- Keeps a needle roller on the end of a cross shaft, both on the bench and while the shaft travels 73 mm in its track.
- Shaft: hardened, 19.97 mm outside, with an 8 mm bore right through.
- Round it: loose needles whose outer circle is 24 mm, then a roller 34 mm across. Their outer faces lie 0.1 mm inside the shaft's end.
- Beyond the shaft's end there is 1.1 mm to the steel side wall of the track, along which the assembly may rub.
- Load: side rubbing only. The roller's radial load does not reach this piece.
- Grease, put in once.
- Two to a clamp, 3,000 a year.

With 1.1 mm of room there is no space for a screw head or a ring in a groove. The cap is a thin disc with a plug that presses into the shaft's bore.

The disc is 0.9 mm thick and leaves 0.2 mm to the wall. At 27 mm across it covers the needles' 24 mm circle and overlaps the roller by 1.5 mm all round, so neither can slide off. Its outer edge is chamfered 0.3 mm where it may touch the wall.

The plug is 8.03 mm, a 0.03 mm press, and 6 mm long, with a 0.5 mm lead-in. The disc lands on the shaft's end, and that leaves the roller 0.1 mm on each side without measuring. The disc rubs on hard steel on one face and on the track on the other, so I turn it from phosphor bronze bar.

The part in CadQuery (millimetres):

```python
"""Shaft cap. From the face that is pressed home on the cross shaft's end."""

import cadquery as cq

PRESS = 0.03
BUSH_EDGE = 0.3
PIN_EDGE = 0.5
SHAFT_BORE = 8
SHAFT_CAP_D, SHAFT_CAP_T, SHAFT_CAP_PLUG = 27, 0.9, 6  # keeps roller and needles on the shaft

cap = (
    cq.Workplane("XY")
    .circle(SHAFT_CAP_D / 2)
    .extrude(SHAFT_CAP_T)
    .faces(">Z")
    .edges()
    .chamfer(BUSH_EDGE)
)
plug = (
    cq.Workplane("XY")
    .circle((SHAFT_BORE + PRESS) / 2)
    .extrude(-SHAFT_CAP_PLUG)
    .faces("<Z")
    .edges()
    .chamfer(PIN_EDGE)
)

result = cap.union(plug)
```
